Two side plates carry a camera, its lamps and a fan, about 2 kg in all, and turn with them through a full circle inside a submersible's clear ring, driven with 3 N m; everything must stay within 165 mm of the tilt axis. Measured from that axis in mm, the plate takes a hub (42 pilot, four M4 on a 52 circle at 45 degrees), M3 screws for one lamp at 97 ahead, 62 and 106 up, for the other at 69 ahead, 86 down and 50 ahead, 126 down, and for the camera's tray at 40 and 76 ahead, 29 down. An M5 screw holds a counterweight 125 behind, 9 up, two 3 × 8 tabs of a fan plate enter 42.5 behind, 14 up and down, and leads cross the plate near both lamps; 50 plates are made a year, for dry air.

Every mounting point lies in one plane, so a flat plate does the whole job and needs no bend. I cut it by laser from 3 mm 5052 sheet and anodise it. The drive's 3 N m puts only 3 / (4 × 0.026) = 29 N on each hub screw.

The outline follows the load from the hub outward: one arm up to the upper lamp, one down to the lower lamp, and one back to the counterweight. Its furthest corner is under 157 mm from the axis, so it turns freely.

All holes go straight through with no countersinks, so the same blank serves on either side. Screw holes are 3.4, 4.5 and 5.5 mm for M3, M4 and M5. The fan plate's slots have 0.1 mm of play a side, which locates it without screws. Two 26 mm holes let the leads through.

The part in CadQuery (millimetres):

```python
"""Chassis cheek, drawn flat. The origin is on the tilt axis; x points behind, y up."""

from math import cos, radians, sin
import cadquery as cq

CHEEK_T = 3
HUB_PILOT = 42
HUB_PCD = 52
CAMERA_W = 50
TRAY_T = 8
TRAY_Y = -58
TRAY_PITCH = 36
BLOCK_HOLE = 22
BLOCK_SIDE_DEPTH = 14
SPOTS = [(-111, 84, 0), (-72, -112, 25)]  # how far behind and above the axis each lamp's face lies, and how many degrees it dips
WEIGHT_AT = (125, 9)
FAN_Y, FAN_PLATE_T, FAN_TAB_W, FAN_TAB_AT, FAN_TAB_PLAY = 44, 3, 8, 14, 0.1
CHEEK_WAYS = [(-56, 44), (-40, -62)]


def outline(points):
    """A sketch through corners (u, v, radius)."""
    corners = [p[:2] for p in points]
    shape = cq.Sketch().polygon(corners + corners[:1])
    for u, v, radius in points:
        shape = shape.reset().vertices(cq.selectors.NearestToPointSelector((u, v, 0))).fillet(radius)
    return shape.reset()


def polar(radius, angle):
    return radius * cos(radians(angle)), radius * sin(radians(angle))


SPOT_SEATS = [cq.Plane(origin=(0, y, z), xDir=(1, 0, 0), normal=(0, -cos(radians(dip)), -sin(radians(dip)))) for y, z, dip in SPOTS]
SPOT_SCREWS = [seat.toWorldCoords((0, v, -BLOCK_SIDE_DEPTH)).toTuple()[1:] for seat in SPOT_SEATS for v in (-BLOCK_HOLE, BLOCK_HOLE)]
TRAY_Z = -CAMERA_W / 2 - TRAY_T / 2
TRAY_SCREWS = [(TRAY_Y + side * TRAY_PITCH / 2, TRAY_Z) for side in (-1, 1)]
HUB_SCREWS = [polar(HUB_PCD / 2, 45 + 90 * k) for k in range(4)]

profile = outline([(141, -6, 14), (141, 24, 14), (10, 38, 40), (-34, 58, 30), (-86, 113, 6), (-109, 113, 4), (-109, 54, 4), (-90, 32, 10), (-90, -70, 10),
                   (-58, -138, 5), (-36, -128, 6), (-10, -40, 20), (26, -34, 30)])
cheek = cq.Workplane("XY").placeSketch(profile).extrude(CHEEK_T)
cheek = cheek.faces(">Z").workplane(origin=(0, 0, 0)).hole(HUB_PILOT)
for places, d in ((HUB_SCREWS, 4.5), (SPOT_SCREWS + TRAY_SCREWS, 3.4), ([WEIGHT_AT], 5.5), (CHEEK_WAYS, 26)):
    cheek = cheek.pushPoints(places).hole(d)
cheek = (
    cheek.pushPoints([(FAN_Y - FAN_PLATE_T / 2, side * FAN_TAB_AT) for side in (-1, 1)])
    .rect(FAN_PLATE_T + 2 * FAN_TAB_PLAY, FAN_TAB_W + 2 * FAN_TAB_PLAY)
    .cutThruAll()
)

result = cheek
```
